- Job: hold two drive gear motors side by side in a pipe crawler's rear box and steady the bevel pinions on their shafts. 150 a year.
- Datum: x = 0 at the motors' faces, toward the shafts; y = 0 mid-box; z = 0 on the box floor.
- Box: 65.6 wide, open on top; the unit is lowered in with its motors. M4 threads in the floor at x = 19 and 39, y = 0.
- Motors: axes at y = ±16.3, z = 23; bodies 32, registers 16 x 2, four M3 threads at 45 degrees on a 26 circle.
- Pinions: 12 mm hubs that widen to 14.5 at x = 14.1, with teeth 20 across just beyond.
- Bevel wheels: 31.4 across, round a cross axis at x = 31, z = 23, beyond y = ±22; their axles end at y = ±20.
- Peak load per pinion: 4 N m, and about 490 N across the shaft.
- Greased, in dry air.

The 490 N across each pinion is the hard part, because a small gearhead shouldn't carry it on its own shaft. I put a 12 x 21 x 5 ball bearing right behind the teeth, so the bracket has to be thick: 14.2 mm, with a 20.99 press seat 5.1 deep in the pinion side.

The motor's register enters from the other side in the same bore line, at 16.1. That hole goes right through, so a tube can back the inner ring while the pinion is pressed in. Each motor's four screw holes leave only 0.8 mm of metal beside the bearing seat; the long M3 screws clamp through solid thickness.

A foot 5 thick and 28 wide runs back between the bevel wheels and under the pinions, whose teeth stay 13 above the floor. Two M4 screws reach it from above. The block is 65.4 wide, so the box walls guide it down.

I mill it from 6061: 150 a year doesn't pay for a casting tool, and the seats need machining anyway.

The model, in FreeCAD:

```python
"""Motor bracket."""

import FreeCAD as App
import Part
from FreeCAD import Vector
from math import cos, radians, sin, tan

AXLE_Z = 60
BOX_HALF = 32.8
BOX_FLOOR = 37
MOTOR_Y = 16.3
BRACKET_T = 14.2
FOOT_T = 5
PINION_BEARING = 9.1  # from the motor's face: this bearing, right behind the teeth, takes the bevel pair's forces off the gearhead
FOOT_SCREWS = (19, 39)
DRIVE_MOTOR = dict(boss=16, pcd=26)
X, Z = Vector(1, 0, 0), Vector(0, 0, 1)
SIDES = (-1, 1)
CLEAR = {3: 3.4, 4: 4.5}
LEAD_IN, TIGHT = 0.3, 0.01  # the chamfer at a seat's mouth; how far a bearing's seat is under size


def polar(r, angle):
    return r * cos(radians(angle)), r * sin(radians(angle))


def outline(*corners):
    """A flat face through corners (x, y) or (x, y, radius)."""
    spots, ends, edges = [Vector(c[0], c[1], 0) for c in corners], [], []
    for k, corner in enumerate(corners):
        p = spots[k]
        if len(corner) > 2:
            a, b = (spots[k - 1] - p).normalize(), (spots[(k + 1) % len(spots)] - p).normalize()
            r, half = corner[2], a.getAngle(b) / 2
            middle = p + (a + b).normalize() * (r / sin(half) - r)
            ends.append((p + a * (r / tan(half)), middle, p + b * (r / tan(half))))
        else:
            ends.append((p, None, p))
    for k, (start, middle, end) in enumerate(ends):
        if middle is not None:
            edges.append(Part.Arc(start, middle, end).toShape())
        edges.append(Part.LineSegment(end, ends[(k + 1) % len(ends)][0]).toShape())
    return Part.Face(Part.Wire(edges))


def seat(mouth, *steps):
    """Cutters for a stepped hole with a lead-in, from steps (diameter, depth from the mouth), going along -x."""
    d = steps[0][0]
    cutters = [Part.makeCylinder(width / 2, depth, mouth, -X) for width, depth in steps]
    return cutters + [Part.makeCone(d / 2 + LEAD_IN, d / 2, LEAD_IN, mouth, -X)]


def motor_holes(motor, y=0, z=0):
    return [(y + a, z + b) for a, b in (polar(motor["pcd"] / 2, 45 + 90 * k) for k in range(4))]


rise = AXLE_Z - BOX_FLOOR
width = 2 * BOX_HALF - 0.2
bracket = Part.makeBox(BRACKET_T, width, rise + 16, Vector(0, -width / 2, 0))
foot = outline((0, -20), (BRACKET_T, -20), (BRACKET_T, -14, 5), (45, -14, 4), (45, 14, 4), (BRACKET_T, 14, 5), (BRACKET_T, 20), (0, 20))
bracket = bracket.fuse(foot.extrude(Z * FOOT_T)).removeSplitter()
for s in SIDES:
    deep = BRACKET_T - PINION_BEARING  # bearing 6801, in line with the motor's register
    mouth = Vector(BRACKET_T, s * MOTOR_Y, rise)
    for cutter in seat(mouth, (21 - TIGHT, deep), (18, deep + 0.5), (DRIVE_MOTOR["boss"] + 0.1, BRACKET_T)):
        bracket = bracket.cut(cutter)
    for y, z in motor_holes(DRIVE_MOTOR, s * MOTOR_Y, rise):
        bracket = bracket.cut(Part.makeCylinder(CLEAR[3] / 2, BRACKET_T, Vector(0, y, z), X))
for x in FOOT_SCREWS:
    bracket = bracket.cut(Part.makeCylinder(CLEAR[4] / 2, FOOT_T, Vector(x, 0, 0), Z))

result = bracket
Part.show(result)
```
